The riveted steel core of a magneto stator needs an electrical barrier that also serves as winding former.

Datum: core axis and the stack's mid-plane; angles run anticlockwise from the middle of a tooth, seen from the front.
- Steel: ring 43 to 68 mm, faces at ±7.5 mm; twelve teeth 5 mm wide; shoes 16.4 mm wide from radius 50.6 to 52.5; bent steel tips 4.4 mm wide, radius 50.6 to 51.6, up to ±13.5 mm.
- The flywheel runs 0.8 mm outside the shoes.
- Three M6 bolts at radius 27, at ±55° and 180°, clamp 12 mm bosses and heads on bare steel.
- Earth joints need bare ring inside radius 32.
- Coils: seven of 1.0 mm wire, piled up to 14.2 mm from mid-plane, and five of 0.15 mm wire under cloth, up to 15.2 mm at the ring but 12.9 mm at the tips; the winding needle needs 7 mm between tips.
- A sleeved splice, 4.7 mm across and 11 mm long, is to be potted on the rear face at radius 29, -92°.
- 180 °C, oil mist; 20,000 a year.

Sheared steel edges would cut enamel, and the splice needs a pocket, so I mould the barrier over the core instead of coating it. PPS-GF40 withstands the heat and the oil, and flows into a 0.8 mm wall.

Over each tooth end the wall becomes a half-round of 3.3 mm radius, so stiff wire bends smoothly. The flanges are 19 mm wide and reach 14.5 mm from mid-plane, just past the coils beside them, with 7.7 mm between neighbours. Their outer face stops 0.05 mm below the pole faces, which stay bare for the gap; some flash must be expected at so small a step.

Apart from the splice's pocket, plastic stops at 65 mm diameter on the ring, and 15 mm circles stay clear round the bolts on both faces. The splice lies in an open-ended channel, 5.6 mm wide and deep and 14 mm long, with walls about 1 mm thick. Draft is 0.6° from the mid-plane. The tool needs a sprung pad, because stack height varies.

The model, in FreeCAD:

```python
"""Insulation."""

import math
import FreeCAD as App
import Part
from FreeCAD import Vector

TEETH, CORE_D, RING_D, BORE_D = 12, 105, 68, 43
SHANK_W, SHOE_W, SHOE_T, ROOT_FILLET = 5, 16.4, 1.9, 0.8
SHEETS, SHEET_T, PLATE_T = 26, 0.5, 1
STACK = SHEETS * SHEET_T
FACE = STACK / 2 + PLATE_T
BOLT_R, BOLT_ANGLES = 27, (55, 180, -55)  # uneven, so that the stator fits one way only
TAB_W, TAB_X, TAB_H, TAB_R = 4.4, 51.6, 7, 1  # the end plates' bent tips
BEND_X = TAB_X - PLATE_T - TAB_R
SKIN, DRAFT = 0.8, 0.6
LIP_D, TIP_D, TIP_W, TIP_T, TIP_H = 65, 104.9, 19, 2.7, 14.5
SEAT_D = 15  # bare steel round each bolt: for the engine's 12 mm boss behind, and an M6 flange head or washer in front
FORMER_R, FORMER_X, ROOT_R = SHANK_W / 2 + SKIN, RING_D / 2 + SKIN / 2, RING_D / 2 + SKIN
SLOPE = math.tan(math.radians(DRAFT))
LEAN_OUT = STACK / 2 * SLOPE
SPLICE_AT, CRADLE_L, CRADLE_W, CRADLE_WALL = (29, -92), 14, 5.6, 1

ORIGIN, X, Z = Vector(0, 0, 0), Vector(1, 0, 0), Vector(0, 0, 1)


def polar(r, angle, z=0):
    return Vector(r * math.cos(math.radians(angle)), r * math.sin(math.radians(angle)), z)


def axis_distance(edge):
    centre = edge.CenterOfMass
    return math.hypot(centre.x, centre.y)


def edges_along(shape, direction):
    """The straight edges parallel to the direction."""
    return [
        e for e in shape.Edges
        if isinstance(e.Curve, Part.Line)
        and abs(e.tangentAt(e.FirstParameter).dot(direction)) > 0.9999
    ]


def upright_face(points, y=0):
    """A polygon of (x, z) points."""
    return Part.Face(Part.makePolygon([Vector(x, y, z) for x, z in [*points, points[0]]]))


def curved_face(curves):
    return Part.Face(Part.Wire([c.toShape() for c in curves]))


def all_round(tooth):
    """One copy of the shape for each tooth."""
    return [tooth.rotated(ORIGIN, Z, i * 360 / TEETH) for i in range(TEETH)]


def toothed_ring(tooth, thickness):
    ring = Part.makeCylinder(RING_D / 2, thickness).cut(Part.makeCylinder(BORE_D / 2, thickness))
    ring = ring.fuse(all_round(tooth)).removeSplitter()
    roots = [e for e in edges_along(ring, Z) if abs(axis_distance(e) - RING_D / 2) < 0.01]
    return ring.makeFillet(ROOT_FILLET, roots)


def make_shank(length, width, thickness):
    """A bar from within the ring out to the given radius."""
    return Part.makeBox(length - BOLT_R, width, thickness, Vector(BOLT_R, -width / 2, 0))


def make_lamination(thickness=SHEET_T):
    outer, inner, half = CORE_D / 2, CORE_D / 2 - SHOE_T, SHOE_W / 2
    outer_x, inner_x = math.sqrt(outer**2 - half**2), math.sqrt(inner**2 - half**2)
    a, b = Vector(inner_x, -half, 0), Vector(outer_x, -half, 0)
    c, d = Vector(outer_x, half, 0), Vector(inner_x, half, 0)
    shoe = curved_face([
        Part.LineSegment(a, b),
        Part.Arc(b, Vector(outer, 0, 0), c),
        Part.LineSegment(c, d),
        Part.Arc(d, Vector(inner, 0, 0), a),
    ]).extrude(Vector(0, 0, thickness))
    tooth = shoe.fuse(make_shank(CORE_D / 2 - SHOE_T / 2, SHANK_W, thickness)).removeSplitter()
    corners = [
        e for e in edges_along(tooth, Z)
        if RING_D / 2 < axis_distance(e) < (CORE_D - SHOE_T) / 2
    ]
    return toothed_ring(tooth.makeFillet(SHEET_T, corners), thickness)


def make_tab():
    """One bent tip of an end plate."""
    bend_z = PLATE_T + TAB_R
    c = math.sqrt(0.5)

    def at(x, z):
        return Vector(x, -TAB_W / 2, z)

    start, outer_bend, outer_top = at(BEND_X, 0), at(TAB_X, bend_z), at(TAB_X, TAB_H)
    inner_top, inner_bend = at(TAB_X - PLATE_T, TAB_H), at(TAB_X - PLATE_T, bend_z)
    end = at(BEND_X, PLATE_T)
    tab = curved_face([
        Part.Arc(start, at(BEND_X + bend_z * c, bend_z - bend_z * c), outer_bend),
        Part.LineSegment(outer_bend, outer_top),
        Part.LineSegment(outer_top, inner_top),
        Part.LineSegment(inner_top, inner_bend),
        Part.Arc(inner_bend, at(BEND_X + TAB_R * c, bend_z - TAB_R * c), end),
        Part.LineSegment(end, start),
    ]).extrude(Vector(0, TAB_W, 0))
    return tab.makeFillet(PLATE_T / 2, edges_along(tab, X))


# x points away from the axis, z out of the back face
CRADLE = App.Placement(
    polar(SPLICE_AT[0], SPLICE_AT[1], -FACE),
    App.Rotation(Z, SPLICE_AT[1]) * App.Rotation(X, 180),
)


def core_steel():
    """The stack and its end plates as one solid; the cracks under the bent tips take no resin."""
    plate = toothed_ring(make_shank(BEND_X, TAB_W, PLATE_T), PLATE_T)
    tab = make_tab().translated(Vector(0, 0, STACK / 2))
    crack_h = STACK + 1.5 * PLATE_T
    crack = Part.makeBox(TAB_X - BEND_X, TAB_W, crack_h, Vector(BEND_X, -TAB_W / 2, -crack_h / 2))
    return make_lamination(STACK).translated(Vector(0, 0, -STACK / 2)).fuse([
        plate.translated(Vector(0, 0, STACK / 2)),
        plate.translated(Vector(0, 0, -FACE)),
        *all_round(tab),
        *all_round(tab.rotated(ORIGIN, X, 180)),
        *all_round(crack),
    ])


def seats():
    """The room over the bare steel round each bolt on the front face."""
    height = TIP_H - FACE
    return [
        Part.makeCone(SEAT_D / 2, SEAT_D / 2 + height * SLOPE, height, polar(BOLT_R, a, FACE))
        for a in BOLT_ANGLES
    ]


def make_cradle():
    height = SKIN + CRADLE_W
    lean = height * SLOPE
    w, l = CRADLE_W / 2 + CRADLE_WALL, CRADLE_L / 2
    cradle = Part.makeWedge(
        -w, 0, -l, lean - l, lean - w,
        w, height, l, l - lean, w - lean,
    )
    cradle.Placement = CRADLE * App.Placement(ORIGIN, App.Rotation(X, 90))
    return cradle


def cradle_room():
    floor = CRADLE_W / 2 - CRADLE_W * SLOPE
    room = upright_face([
        (-floor, SKIN),
        (floor, SKIN),
        (CRADLE_W / 2, SKIN + CRADLE_W),
        (-CRADLE_W / 2, SKIN + CRADLE_W),
    ], -CRADLE_L / 2).extrude(Vector(0, CRADLE_L, 0))
    room.Placement = CRADLE
    return room


def make_tooth():
    tip_r = (TIP_D - TIP_T) / 2
    half = math.degrees(math.asin((TIP_W - TIP_T) / 2 / tip_r))
    bevel = SKIN / 2
    # half the tip's section, as (distance from its middle, height)
    side = [
        (TIP_T / 2, 0),
        (TIP_T / 2 - (TIP_H - bevel) * SLOPE, TIP_H - bevel),
        (TIP_T / 2 - TIP_H * SLOPE - bevel, TIP_H),
    ]
    outside = [(tip_r + x, z) for x, z in side]
    inside = [(tip_r - x, z) for x, z in reversed(side)]
    arc = upright_face(outside + inside).revolve(ORIGIN, Z, 2 * half).rotated(ORIGIN, Z, -half)
    middle = Vector(tip_r, 0, 0)
    end = upright_face([(tip_r, 0), *outside, (tip_r, TIP_H)]).revolve(middle, Z, 180)
    ends = [
        end.rotated(ORIGIN, Z, half),
        end.rotated(middle, Z, 180).rotated(ORIGIN, Z, -half),
    ]
    a = Vector(FORMER_X, -FORMER_R - LEAN_OUT, 0)
    b = Vector(FORMER_X, FORMER_R + LEAN_OUT, 0)
    c = Vector(FORMER_X, FORMER_R, STACK / 2)
    d = Vector(FORMER_X, -FORMER_R, STACK / 2)
    former = curved_face([
        Part.LineSegment(a, b),
        Part.LineSegment(b, c),
        Part.Arc(c, Vector(FORMER_X, 0, STACK / 2 + FORMER_R), d),
        Part.LineSegment(d, a),
    ]).extrude(Vector(tip_r - FORMER_X, 0, 0))
    return arc.fuse(ends[0]).fuse(ends[1]).fuse(former).removeSplitter()


def make_insulation():
    rim_h, bevel = FACE + SKIN, SKIN / 2
    root = ROOT_R + LEAN_OUT
    rim = upright_face([
        (LIP_D / 2, 0),
        (root, 0),
        (root - (rim_h - bevel) * SLOPE, rim_h - bevel),
        (root - rim_h * SLOPE - bevel, rim_h),
        (LIP_D / 2, rim_h),
    ]).revolve(ORIGIN, Z, 360)
    # half a turn puts the rim's seam under a bolt seat, which removes it
    rim = rim.rotated(ORIGIN, Z, 180)
    coat = rim.fuse(all_round(make_tooth())).cut(seats())
    return (
        coat.fuse(coat.mirror(ORIGIN, Z))
        .fuse(make_cradle())
        .cut(cradle_room())
        .cut(core_steel())
        .removeSplitter()
    )


result = make_insulation()
Part.show(result)
```
